A small solenoid lets pilot air into a chamber; your piston turns that air into a push on a valve spool.

Datum: the face where the plastic pilot housing meets the aluminium valve block. The housing has a bore of 22 mm, 10 mm deep from that face. In line with it the block has the spool's 12 mm bore, with the spool's end flush with the face at rest. The piston must push the spool 5 mm into the block and then stop without loading the spool further. Air and spring return both.

Pilot air is 1.5 to 8 bar. The same pressure acts on the spool's far end, with up to 13 N of spring. The chamber in front of the piston is vented. A lip seal, 22 × 16 × 2.55 mm, is available.

The piston is a stepped acetal turning: light, and able to slide in a plastic bore with little grease.

The head is 21.7 mm in diameter and 5 mm thick, and lies at the bottom of the bore at rest. A stem of 8 mm diameter and 5 mm length reaches from it to the spool. After 5 mm the head meets the block's face, which ends the stroke and takes the surplus force; the stem has 2 mm of clearance all round in the spool's bore.

At 1.5 bar the air gives 0.15 × 380 mm² = 57 N. Against it stand 17 N of air on the spool and 13 N of spring, so about 27 N remain for seal friction. The groove is 16 mm in diameter and 2.8 mm wide, for the lip seal with a little end play.

CAD program (CadQuery, mm):

```python
"""Pilot piston."""

import cadquery as cq

SPOOL_STROKE = 5
PILOT_BORE, PILOT_DEPTH, PILOT_GROOVE = 22, 10, (16, 6.4, 9.2)  # shifts the spool from 1.5 bar
PILOT_PISTON = [(8, 0, SPOOL_STROKE), (PILOT_BORE - 0.3, SPOOL_STROKE, PILOT_DEPTH)]  # stem and head: diameter, from, to


def ring(inner, outer, start, end):
    profile = cq.Workplane("YZ", origin=(start, 0, 0)).circle(outer / 2)
    if inner:
        profile = profile.circle(inner / 2)
    return profile.extrude(end - start)


def groove(d, start, end):
    return ring(d, d + 8, start, end)


piston = cq.Workplane("YZ")
for step in PILOT_PISTON:
    piston = piston.add(ring(0, *step))
piston = piston.combine().cut(groove(*PILOT_GROOVE))

result = piston
```
